Behind each revolving lamp door of a disinfection robot we need a screen that keeps UV-C light and peroxide mist away from the wiring inside the body. There are three doors, so 600 screens a year.

Measure from the door's upright pivot axis, which lies 150 mm from the robot's centre. The door sweeps a radius of 68 mm. A lifting neck of 73 mm radius runs at the robot's centre and must not be touched. Under it, on the lower deck, stands a round drip tray, 14 mm high and 77 mm in radius at its rim. The body's skin has an inner radius of 180.5 mm about that same centre, and the screen should close up to it on both sides of the door.

Above and below are decks 6 mm thick, 564 mm apart. Each has two 6.4 mm holes, 71 mm from the pivot and 55° either side of the line towards the robot's centre. The upper deck is lowered on after the screen is in place. The screen carries no load but must not rattle into the door.

The space between the door's 68 mm sweep and the neck, 77 mm from the pivot, suits a plain curved sheet. I roll 1 mm aluminium to an inner radius of 70.5 mm. That leaves 2.5 mm to the door, 5.5 mm to the neck and 1.5 mm to the drip tray's rim.

The arc covers 205°. Its edges then end about 1 mm from the skin, which can be lowered over them without scraping. As drawn, these two slits leave about 10 cm² open to the mist at each door, and let a sliver of light through along the skin. They must be closed: once the skin is on and before the door is hung, run a bead of black neutral-cure silicone (clear silicone lets UV-C through) round all four edges from the door's side, over the tab holes too, and keep it within 1 mm of the sheet's face beside the door. Run it along the upper deck's rim as well, from one upright edge to the other: the deck's radius is 179 mm, which leaves a third slit, 1.5 mm wide and about 2 cm² in area, up to the door servo's wiring.

No screws are needed. The sheet is 563.5 mm tall without its tabs, 0.5 mm less than the gap between the decks, and two tabs at each end, 6 mm wide and 5 mm long, drop into the deck holes. They do not come through the 6 mm plates. Once the upper deck is on, the liner is caught. At the full 564 mm it would have no play, and a sheet cut slightly too tall would hold the upper deck off its posts. The liner stands on the lower deck, and the bead of silicone closes the 0.5 mm over its top edge. Laser cutting gives outline and tabs in one pass before rolling. Bare 5052 aluminium rolls easily and does not age under UV-C as a plastic sheet would.

CAD program (FreeCAD, mm):

```python
"""Bay liner."""

import FreeCAD as App
import Part
from FreeCAD import Vector

PLATE_T = 6
LOWER_DECK_Z = 322
UPPER_DECK_Z = 892
LOWER_DECK_TOP = LOWER_DECK_Z + PLATE_T
LINER_R, LINER_T, LINER_HALF, LINER_TABS = 70.5, 1, 102.5, (-55, 55)
LINER_PLAY = 0.5  # under the upper deck, which must come down on its posts
POST_L = UPPER_DECK_Z - LOWER_DECK_TOP


def swept(r0, r1, z0, z1, azimuth, half):
    """A ring section turned from half before an azimuth to half past it."""
    base, axis = Vector(0, 0, z0), Vector(0, 0, 1)
    outer = Part.makeCylinder(r1, z1 - z0, base, axis, 2 * half)
    ring = outer.cut(Part.makeCylinder(r0, z1 - z0, base, axis))
    return ring.rotated(Vector(0, 0, 0), axis, azimuth - 90 - half)


def make_bay_liner():
    low, high = -POST_L / 2, POST_L / 2 - LINER_PLAY  # stands on the lower deck
    liner = swept(LINER_R, LINER_R + LINER_T, low - 5, high + 5, 180, LINER_HALF)

    # Cut both ends back between the tabs
    starts = [-LINER_HALF - 1] + [a + 2.4 for a in LINER_TABS]
    ends = [a - 2.4 for a in LINER_TABS] + [LINER_HALF + 1]
    for start, end in zip(starts, ends):
        for z0, z1 in ((low - 6, low), (high, high + 6)):
            gap = swept(LINER_R - 1, LINER_R + LINER_T + 1, z0, z1,
                        180 + (start + end) / 2, (end - start) / 2)
            liner = liner.cut(gap)
    return liner


result = make_bay_liner()
Part.show(result)
```
